Under an outdoor smoker five round steel rods, 14 mm thick and 130 apart, run lengthwise as a rack for logs, and at the chimney end this part hangs them between two legs. The legs are 88.9 mm pipes that lean outward by 6°, with their axes 443 apart at 288 above the ground; the rods' tops are 285 above the ground, and the middle rod lies halfway between the legs. The rack holds 30 kg, which may all lie on the middle rod and then brings 150 N to this end; 120 are needed a year.

Steel angle of 30 x 30 x 3 suits both joints. Its upper flange lies on top of the rods, and its upright flange closes their ends, so each rod is welded on two faces. The back of the upright flange lies against both pipes, where it is welded.

The length is 540. The legs measure 532 over their outer sides at this height and the outer rods 534, so the angle backs all of them.

With 150 N in the middle of a 443 span the moment is 150 x 443 / 4 = 16.6 Nm. The section modulus is about 0.65 cm³, which gives 26 MPa; mild steel is ample. The piece is only sawn square, with no holes, then welded in and painted with the frame.

The part in CadQuery (millimetres):

```python
"""Short cross member, drawn along Z, with its outer corner on the axis and its mid-length at the origin.

In place it lies level: the flange along X is the upper one, and Y points down from its top, 288 above the ground.
"""

import cadquery as cq

CROSS = (30, 30, 3)
CROSS_LENGTHS = (540, 790)
size = CROSS
length = CROSS_LENGTHS[0]

w, h, wall = size
result = (
    cq.Workplane("XY")
    .polyline([(0, 0), (w, 0), (w, wall), (wall, wall), (wall, h), (0, h)])
    .close()
    .extrude(length / 2, both=True)
)
```
